At each end of a slide's two ball circuits, something must lead 3 mm balls out of the loaded row and back into the return bore.
- Datum: the slider's end face, midway between the two rows. Loaded row at x = +3.5, return bore (3.4 mm) at x = -3.5.
- Slider: M2 threads at (0, ±4.2), each in a seat 3.9 mm across and 1.2 deep.
- A separate guide forms the inside of the turn: a half disc of 2.27 mm radius, 4.34 wide.
- Fixed raceway: its face is at x = 3.9. A slot 1.5 wide runs in its groove to x = 6.3.
- A 0.6 mm wire at x = 5.85 keeps the balls in; its legs lie across this part's outer face.
- A rubber wiper, 1 mm thick, and a steel plate go on behind, under the same screws. The wiper should be squeezed by a fifth.
- A buffer 24 mm across stands at (-12, +14) on some corners and (-12, -14) on others.
- Speed 500 mm/s, greased. 4,800 a year.

A curved ball channel with a thin lip is a moulding job, and acetal slides well on steel. At 4,800 a year a small tool pays.

The channel is 3.2 mm across and turns on a 3.5 mm radius, within a cap 7 mm thick. Its outer wall runs on as a scoop into the raceway's slot. The tip is about 1.0 mm wide, so it clears the slot's sides, and it turns each ball by only about 14 degrees at first touch. At the return bore the channel flares to 3.6 mm, so no edge catches a ball.

Two hollow spigots, 1 mm long, locate the cap, and the screws pass through them. Bosses 0.8 mm high stop the plate, which squeezes the 1 mm wiper by a fifth. A groove takes the wire's leg. The outline narrows inward to pass the buffer, and it is symmetrical, so one mould serves all four corners. Two pockets in the back thin the thickest plastic.

CAD program (build123d, mm):

```python
"""Return cap. z = 0 lies on the slider's end. The scoop carries the turn's outer wall right up to it: its tip runs in the root of
the raceway's groove, 0.1 under the balls, and lifts them on a tangent."""

from build123d import *

BALL_X = 15.5
RETURN_X = 8.5
CHANNEL_D = 3.2
TURN_X, TURN_R = (BALL_X + RETURN_X) / 2, (BALL_X - RETURN_X) / 2
CAP_T, CAP_H, CAP_SCREW_Z, GUIDE_R, GUIDE_L = 7, 12.6, 4.2, 2.3, 4.4
SPIGOT_D = 3.9
SPIGOT_L = 1
CAP_PLAY = 0.03
MOUTH_D, MOUTH_L = 3.6, 0.6  # the turn flares to more than the return bore
CAP_BOSS_D, CAP_BOSS = 3.8, 0.8  # the wiper plate is screwed down on these, and squeezes the wiper by a fifth
WIRE_D = 0.6
WIRE_X = 17.85
WIRE_LEG = 6
CLEAR = {2: 2.2, 2.5: 2.9, 3: 3.4, 4: 4.5}
UP = (0, 0, 1)
ON, UNDER = (Align.CENTER, Align.CENTER, Align.MIN), (Align.CENTER, Align.CENTER, Align.MAX)


def facing(spot, way):
    return Location(Plane(spot, z_dir=way))


def holes(spots, face, d, depth, mouth=0):
    """Holes into a face that looks that way, with a 90 degree countersink of diameter mouth."""
    with Locations(*[facing(spot, face) for spot in spots]):
        Cylinder(d / 2, depth, align=UNDER, mode=Mode.SUBTRACT)
        if mouth:
            Cone(d / 2, mouth / 2, (mouth - d) / 2, align=UNDER, mode=Mode.SUBTRACT)


def both_halves(half):
    """A whole outline from its upper half."""
    return [(x, -z) for x, z in half] + half[::-1]


SCOOP_L, CAP_CORE = 5.8, 2.9
SCOOP_HALF = [(-0.2, 1.3), (0.3, 1.3), (0.9, 0.95), (1.2, 0.55), (2, 0.55)]  # about the ball row, 0.2 clear of the raceway
CAP_HALF = [(-6.4, 2), (-1.6, CAP_H / 2), (TURN_R + 0.1, CAP_H / 2)]  # about the middle of the turn
CAP_OUTLINE = both_halves(CAP_HALF)


def cap_cores():
    """Two pockets in the return cap's back, where it would be too thick to mould."""
    with BuildPart() as cores:
        with Locations(*[(-CAP_CORE, side * CAP_CORE, CAP_T) for side in (-1, 1)]):
            Cone(0.7, 0.8, 3, align=UNDER)
        fillet(cores.edges().group_by(Axis.Z)[0], 0.4)
    return cores.part


def turn_mouth(x):
    """The flare at one end of the turn."""
    with Locations((x, 0, 0)):
        Cone(MOUTH_D / 2, CHANNEL_D / 2 - 0.1, MOUTH_L, align=ON, mode=Mode.SUBTRACT)


with BuildPart() as cap:
    with BuildSketch(Plane.XY.offset(CAP_T)):
        Polygon(*CAP_OUTLINE, align=None)
    extrude(amount=-CAP_T, taper=0.6)
    with BuildSketch(Plane.XY.offset(SCOOP_L)):
        Polygon(*both_halves([(TURN_R + x, y) for x, y in SCOOP_HALF]), align=None)
    extrude(amount=-SCOOP_L, taper=0.6)
    with BuildSketch():
        with Locations((TURN_R, 0)):
            Circle(CHANNEL_D / 2)
        Rectangle(TURN_R, CHANNEL_D, align=(Align.MIN, Align.CENTER))
        Rectangle(GUIDE_R, GUIDE_L, align=(Align.MIN, Align.CENTER))
    revolve(axis=Axis.Y, mode=Mode.SUBTRACT)
    turn_mouth(-TURN_R)
    with Locations((WIRE_X - TURN_X, 0, CAP_T)):  # the retainer's leg lies in this groove
        Box(2 * WIRE_LEG + 1, 1, WIRE_D, align=UNDER, mode=Mode.SUBTRACT)
    with Locations(*[(0, k * CAP_SCREW_Z, CAP_T) for k in (-1, 1)]):
        Cone(CAP_BOSS_D / 2, CAP_BOSS_D / 2 - 0.03, CAP_BOSS, align=ON)
    with GridLocations(0, 2 * CAP_SCREW_Z, 1, 2):
        Cone(SPIGOT_D / 2 - CAP_PLAY, (SPIGOT_D - CAP_PLAY) / 2, SPIGOT_L, align=UNDER)
    holes([(0, k * CAP_SCREW_Z, CAP_T + CAP_BOSS) for k in (-1, 1)], UP, CLEAR[2], CAP_T + CAP_BOSS + SPIGOT_L)
    add(cap_cores(), mode=Mode.SUBTRACT)

result = cap.part
```
